Twenty times a year a printed finger link needs a separate root, because its pivot is too cramped for plastic. The strap turns on a 2.75 mm fixed pin between two plates 3.2 mm apart. Its other end lies in a 3.2 mm slot in the link and is held by a 3 mm dowel, 20 mm from the pivot. A crank hub of 3.45 mm radius turns in the same gap, 6 mm from the pivot. When the wearer tugs hard with the hand shut, the link pulls with about 470 N. The joint is greased but sees sweat.

Room at the pivot decides this part. The hub leaves 6 - 3.45 = 2.55 mm, so the eye gets a radius of 2.2 mm and runs 0.35 mm clear. Round the 2.8 mm hole that leaves walls of 0.8 mm. Plain tension is 470 / (2 × 0.8 × 3) = 98 MPa, but such a thin ring also bends, and I estimate a peak of 450 MPa, still to be tested. Hard-rolled 301 has the strength for it.

The dowel's end has more room, so its radius is 2.8 mm, and straight tangents join the two. At 3 mm the sheet fills the gap with 0.1 mm a side.

The outline is laser-cut and both holes are reamed in one jig: the pivot with 0.05 mm of play, the other 0.01 mm under the dowel's size, so that the strap can't rock in the link.

CAD program (CadQuery, mm):

```python
"""Link strap."""

from math import acos, cos, degrees, radians, sin
import cadquery as cq


def polar(r, angle, at=(0, 0)):
    return at[0] + r * cos(radians(angle)), at[1] + r * sin(radians(angle))


PIN_D = 3  # the dowel that holds the strap in the link
STEEL_GRIP = 0.01
SHEET = 3
ANCHOR_RIVET = (2.8, 2)
STRAP_L = 20
STRAP_R = (2.2, 2.8)

STRAP_HOLES = [((0, 0), ANCHOR_RIVET[0]), ((STRAP_L, 0), PIN_D - STEEL_GRIP)]

# Two round ends and the tangents between them
ra, rb = STRAP_R
end = (STRAP_L, 0)
lean = degrees(acos((ra - rb) / STRAP_L))

strap = (
    cq.Workplane("XY")
    .moveTo(*polar(ra, -lean))
    .lineTo(*polar(rb, -lean, end))
    .threePointArc((STRAP_L + rb, 0), polar(rb, lean, end))
    .lineTo(*polar(ra, lean))
    .threePointArc((-ra, 0), polar(ra, -lean))
    .close()
    .extrude(SHEET)
)

for centre, d in STRAP_HOLES:
    strap = strap.cut(cq.Workplane("XY").moveTo(*centre).circle(d / 2).extrude(SHEET))

result = strap
```
